Two copper blades, each 30 mm wide and 5 mm thick, swing together through 106° in a 12 kV switch and grip 10 mm thick copper between them, at their pivot and at a fixed contact 202 mm further out. This part must press them together with 200 N, shared about equally between both places, and travel with them; for it, one long edge of each blade has a notch 1 mm deep and 30.4 mm long, centred 110 mm from the pivot. It is pushed on by hand from the notched edge, must stay on without screws for 30 years in a sealed tank of dry air where nobody can reach it, and 3,600 are needed a year.

A C-shaped clip presses from both sides at once and needs no bolt through the blades, which would cost copper section and could work loose in the sealed tank.

It is cut and folded from 0.8 mm strip, 30 mm long. Its back lies in the notches, which keep it from creeping along the blades. Placed 110 mm from the pivot, it gives the fixed contact 200 x 110 / 202 = 109 N and the pivot the other 91 N.

Each jaw is bent to a shallow V, whose ridge touches the blade in the middle of its width, so it isn't tilted. Beyond the ridge the jaws end in lips, which snap round the far edges and reach 1.6 mm down them, so the clip can't slide off. But the lips meet the notched edges square and don't open when pushed, so the clip doesn't go on by hand alone. Spread to 20 mm they press back with about 100 N each, so even a lead-in at 45°, with a friction of 0.2, would ask the hand for 2 x 100 x tan 56° = 300 N. The clip is therefore opened with spreading pliers, whose two pins, 3 mm thick and as long as the clip, lie in the bends behind the lips. They hold the lips just over 20 mm apart while the clip is pushed on. Each pin presses with about 116 N, so with handles three times as long as the jaws the hand squeezes with about 40 N. Once the clip sits, those bends stand 3.7 mm clear of the blades, and the pins are drawn out endwise.

The back is bent by 200 N x 14.4 mm. Over 30 x 0.8² / 6 = 3.2 mm³ that is 900 MPa. The pliers bend it by 116 N x 27 mm, which is 980 MPa for a moment. Stainless 301, hard-rolled to a tensile strength of 1,500 MPa, bears both.

The clip isn't folded to the shape in which it stands on the blades, as that misses the 200 N. With the ridges 19.8 mm apart, the 20 mm over both blades spread each jaw by only 0.12 mm, which gives about 8 N. For 200 N each jaw must give way by 200 x 3,470 / (190,000 x 1.28) = 2.9 mm, where 3,470 mm³ is lever² x length, summed along half the clip. So it is folded with the ridges 14.3 mm apart and the lips turned in with them. On the blades the jaws open, and the lips stand square to the far edges, with about 0.3 mm of play.

The part in CadQuery (millimetres):

```python
"""Pinch spring. Snaps round a pair of blades, to press them with 200 N on the copper at their pivot and on the fixed contact.
Drawn free, as it is folded: its ridges stand 14.3 mm apart, and open to 20 mm on the blades. The origin lies midway between them, in the middle of their width and 110 mm from the pivot; z runs along them, and the back is at +x."""

import cadquery as cq

BAR_W = 30
BAR_T = 10
BLADE_T = 5
CLIP_L = 30
CLIP_T = 0.8

jaw, back = (BAR_T + CLIP_T) / 2 + BLADE_T, (BAR_W + CLIP_T) / 2
tip = (0.5 - back, 2.1)  # of a lip, which leans in until the blades open the jaws
half = [tip, (-back - 1.1, jaw - 1.3), (0, jaw - 2.95), (back - 1, jaw + 4.5)]

# The centre line of the sheet, closed across the mouth and bent at the inside radius 4 * CLIP_T
line = cq.Wire.makePolygon(half + [(x, -y) for x, y in reversed(half)], close=True)
line = line.fillet2D(4 * CLIP_T + CLIP_T / 2, line.Vertices())

clip = (
    cq.Workplane("XY")
    .newObject(line.offset2D(CLIP_T / 2) + line.offset2D(-CLIP_T / 2))
    .toPending()
    .extrude(CLIP_L)
    .translate((0, 0, -CLIP_L / 2))
)

# The mouth, between the two ends of the sheet
mouth = cq.Workplane("XY").box(4 * CLIP_T, 2 * tip[1], 2 * CLIP_L).translate((tip[0], 0, 0))

result = clip.cut(mouth)
```
